This part joins a robot's forearm to the reducer that turns its wrist, and encloses the reducer's oil. Datum: the forearm's front face, forward positive, on the forearm's axis.
- Forearm (aluminium): 194 mm bore, free for 5 mm behind the face; O-ring at its mouth; twelve M8 threads on a 210 mm circle; an 8 mm locating pin at 105 mm radius, on the left as one looks forward, midway between two threads and standing 10 mm out.
- Reducer: 184 mm flange, 15 mm thick, whose front lies at 38 mm; body 150 mm in front of it, with an O-ring at 44.5 mm; twelve M8 holes on a 168 mm circle. It's fitted from behind.
- A turning neck, 136 mm across, leaves the reducer at 55 mm. A zero gauge with M8 thread must point at it, at 60.5 mm, from the side opposite the pin; its seat lies 20 mm off the neck's surface.
- Load: 2.0 kN m of torque, 1.5 kN m of bending.
- Oil can be filled and drained from outside.
- Room: 230 mm diameter, up to 75 mm forward. IP65.
- 300 pieces yearly.

Every main interface is round and on one axis, so I turn this from thick aluminium 6061-T6 tube and drill it on the mill; no pattern is needed. Aluminium also keeps weight off the arm's far end.

A 193.9 mm spigot centres it in the forearm. The bore of 186 mm lets the reducer's flange in from behind, up to a shoulder at 38 mm with twelve M8 threads. Then come a 150 mm seat for the body and a 140 mm mouth that clears the neck.

Twelve M8 screws at 29 kN hold 12 × 29 × 0.1 × 0.105 = 3.7 kN m by friction. Under bare heads the aluminium would see 420 MPa; 16 mm hardened washers bring that to 210. Their seats are scallops cut from outside, which leave 3.5 mm to the oil room.

Two radial M10 × 1 ports, opposite each other, fill and drain the oil. The outside tapers from 228 to 164 mm.

The part in build123d (millimetres):

```python
"""Wrist root. z runs forward along the forearm's axis, and the forearm's front face lies at z = 890; x points left, to the pin, and y up."""

import math
from collections import namedtuple
from build123d import *

X, Y, Z = Vector(1, 0, 0), Vector(0, 1, 0), Vector(0, 0, 1)
ORIGIN = Vector(0, 0, 0)
PITCH = {3: 0.5, 4: 0.7, 5: 0.8, 6: 1, 8: 1.25, 10: 1.5, 12: 1.75, 16: 2, 20: 2.5, 24: 3}
CLEAR = {3: 3.4, 4: 4.5, 5: 5.5, 6: 6.6, 8: 9, 10: 11, 12: 13.5, 16: 17.5, 24: 26}
LEAD = 0.5  # lead-in chamfer of shafts and bores
LOOSE = 0.1  # play of a loose fit
UNDERCUT = 3  # width of a round-bottomed thread relief
CORD = 2
Profile = namedtuple("Profile", "outside inside grooves recesses undercuts", defaults=((), (), (), ()))
Holes = namedtuple("Holes", "name points way d depth kind pitch", defaults=("drill", None))
Seat = namedtuple("Seat", "name centre way d height lead", defaults=(0,))
Scallops = namedtuple("Scallops", "name points way centre width height")
Channel = namedtuple("Channel", "name a b way width height")


def plane(point, way, turn=0):
    """The plane through a point that faces `way`, turned about its normal."""
    across = Y if abs(way.X) > 0.9 else X
    across -= way * across.dot(way)
    return Plane(Vector(point), across.rotate(Axis(ORIGIN, way), turn), way)


def at(point, way=Z, turn=0):
    return plane(point, way, turn).location


def ring(centre, way, circle, count, start=None):
    """Points evenly spaced on a bolt circle; the first lies half a pitch round unless `start` says otherwise."""
    start = 180 / count if start is None else start
    return [plane(centre, way, start + 360 * k / count).from_local_coords((circle / 2, 0)) for k in range(count)]


def steps(start, *runs, side=1, lead=LEAD):
    """A stepped outline from (diameter, up to z) runs, chamfered at each outer corner. side=-1: a bore."""
    points = []
    for k, (d, end) in enumerate(runs):
        rises = k == 0 or side * (d - runs[k - 1][0]) > 3 * lead
        falls = k == len(runs) - 1 or side * (d - runs[k + 1][0]) > 3 * lead
        points += [(d - 2 * side * lead, start), (d, start + lead)] if rises else [(d, start)]
        points += [(d, end - lead), (d - 2 * side * lead, end)] if falls else [(d, end)]
        start = end
    return points


def bores(start, *runs):
    return steps(start, *runs, side=-1)


Reducer = namedtuple("Reducer", "flange body carrier length flange_from flange_to case_screws output_screws hollow cord case_seal face_seal")
WRIST_REDUCER = Reducer(184, 150, 126, 64, 17, 32, (168, 12, 8), (104, 8, 10), 60, CORD, 10.5, 120)
GAUGE_GAP = 20


def bolt_ring(centre, way, screws):
    return ring(centre, way, screws[0], screws[1])


def tapped_ring(name, centre, way, screws, depth):
    return Holes(name, bolt_ring(centre, way, screws), way, screws[2], depth, "tap")


def gauge_thread(point, way):
    return Holes("cartridge thread", [point], way, 8, GAUGE_GAP + 1, "tap")


def gauge_port(point, way):
    return [Holes("cartridge seat", [point + way * 18], way, 22, 18, "flat"), gauge_thread(point, way)]


ARM_FRONT = 890
ROOT_SPIGOT, ROOT_SCREWS, ROOT_HEEL = 194, (210, 12, 8), 885
ROOT_PIN = Vector(ARM_FRONT, ROOT_SCREWS[0] / 2, 0)  # clocks the wrist; in this vector alone x runs forward and y left
A4_OUTPUT = 945  # along the forearm
ROOT_SEAT, ROOT_WASHER, ROOT_D = 910, (8.4, 16, 1.6), 228
A4_PORTS = [(way * (ROOT_D / 2) + Z * 901, way) for way in (Y, -Y)]  # to fill and to drain
A4_GAUGE = Vector(-88, 0, 950.5)  # in the wrist root's frame, z along the forearm
WRIST_ROOT = Profile(
    [(ROOT_SPIGOT - 2, ROOT_HEEL), (ROOT_SPIGOT - LOOSE, ROOT_HEEL + 1), (ROOT_SPIGOT - LOOSE, ARM_FRONT), (ROOT_D - 4, ARM_FRONT), (ROOT_D, 893),
     (ROOT_D, 908), (206, 940), (190, 950), (166, 953), (164, 958)],
    [(188, ROOT_HEEL), (186, ROOT_HEEL + 1), (186, A4_OUTPUT - WRIST_REDUCER.flange_from),
     *bores(A4_OUTPUT - WRIST_REDUCER.flange_from, (WRIST_REDUCER.body, 943), (140, 958))])
WRIST_ROOT_CUTS = [
    tapped_ring("reducer screws", Z * (A4_OUTPUT - WRIST_REDUCER.flange_from), -Z, WRIST_REDUCER.case_screws, 17),
    Holes("screws", bolt_ring(Z * ARM_FRONT, -Z, ROOT_SCREWS), -Z, CLEAR[8], 23),
    Scallops("screw seats", bolt_ring(Z * ROOT_SEAT, Z, ROOT_SCREWS), Z, Z * ROOT_SEAT, ROOT_WASHER[1] + 1, 42),
    Holes("pin hole", [Vector(ROOT_PIN.Y, 0, ARM_FRONT)], -Z, 8, 11, "ream"),
    *gauge_port(A4_GAUGE, -X),
]
A4_PORT_HOLES = [Holes("oil port", [point], way, 10, 24, "tap", 1) for point, way in A4_PORTS]


def outline(points):
    """A face through points (x, y), or (x, y, radius) where the corner is rounded."""
    with BuildSketch() as sketch:
        with BuildLine():
            Polyline(*[point[:2] for point in points], close=True)
        make_face()
        for x, y, radius in (point for point in points if len(point) == 3):
            fillet(sketch.vertices().sort_by_distance((x, y, 0))[0], radius)
    face = sketch.sketch.face()
    return face if face.normal_at().Z > 0 else -face


def spun(outside, inside=(), place=Location()):
    """The solid of revolution between two (diameter, z) outlines."""
    inside = list(inside) or [(0, outside[-1][1])]
    if inside[0][0] == 0:
        inside = [(0, outside[0][1]), *inside]
    section = outline([(point[0] / 2, *point[1:]) for point in (*outside, *inside[::-1])])
    return Solid.revolve(Plane.XZ * section, 360, Axis.Z).moved(place)


def turn(profile):
    """Adds a turned body with its grooves to the open part."""
    add(spun(profile.outside, profile.inside))
    for d, start, end in profile.grooves:
        add(spun([(d + 12, start), (d + 12, end)], [(d, start), (d, end)]), mode=Mode.SUBTRACT)
    for d, start, end in profile.recesses:
        add(spun([(d, start), (d, end)]), mode=Mode.SUBTRACT)
    for d, z in profile.undercuts:
        with BuildSketch(Plane.XZ) as relief:
            with Locations((d / 2 + UNDERCUT, z)):
                SlotOverall(2 * UNDERCUT, UNDERCUT)
        add(Solid.revolve(relief.sketch.face(), 360, Axis.Z), mode=Mode.SUBTRACT)


def pilot(holes):
    """Diameter and full depth of the drill that goes before a tap or reamer."""
    if holes.kind == "tap":
        pitch = holes.pitch or PITCH[holes.d]
        return round(holes.d - pitch + 0.001, 1), holes.depth + 2 * pitch
    return (holes.d - (0.2 if holes.d <= 13 else 0.5), holes.depth + 1) if holes.kind == "ream" else (holes.d, holes.depth)


def cutters(cut):
    """The solids that a machined feature takes away."""
    if isinstance(cut, Seat):
        mouth = [(cut.d, cut.height - cut.lead), (cut.d + 2 * cut.lead + 1, cut.height + 0.5)] if cut.lead else [(cut.d, cut.height + 0.5)]
        return [spun([(cut.d, 0), *mouth], place=at(cut.centre, cut.way, 11))]
    if isinstance(cut, Channel):
        with BuildPart() as channel:
            with BuildSketch(Plane((cut.a + cut.b) / 2, cut.b - cut.a, cut.way)):
                SlotCenterToCenter((cut.b - cut.a).length, cut.width)
            extrude(amount=cut.height + 0.5)
        return [channel.part.solid()]
    if isinstance(cut, Scallops):
        with BuildPart() as scallop:
            with BuildSketch():
                with Locations((cut.width, 0)):
                    SlotCenterToCenter(2 * cut.width, cut.width)
            extrude(amount=cut.height)
        return [scallop.part.solid().moved(Plane(point, point - cut.centre, cut.way).location) for point in cut.points]
    d, depth = pilot(cut)
    point_depth = 0 if cut.kind == "flat" or d > 25 else d / 2 * math.tan(math.radians(31 if cut.kind == "sink" else 20))
    shank = [(d, -cut.depth), (cut.d, -cut.depth)] if d != cut.d else []
    mouth = [(d / 2, -d / 2), (d + 0.5, 0.5)] if cut.kind == "sink" else [(cut.d / 2, 0.5)]
    section = outline([(0, -depth - point_depth), (d / 2, -depth), *[(a / 2, z) for a, z in shank], *mouth, (0, 0.5)])
    hole = Solid.revolve(Plane.XZ * section, 360, Axis.Z)
    return [hole.moved(at(point, cut.way)) for point in cut.points]


def machine(cuts):
    """Cuts seats, faces and holes in the open part."""
    add([solid for cut in cuts for solid in cutters(cut)], mode=Mode.SUBTRACT, clean=False)


profile = WRIST_ROOT
cuts = WRIST_ROOT_CUTS + A4_PORT_HOLES

with BuildPart() as piece:
    turn(profile)
    if cuts:
        machine(cuts)

result = piece.part
```
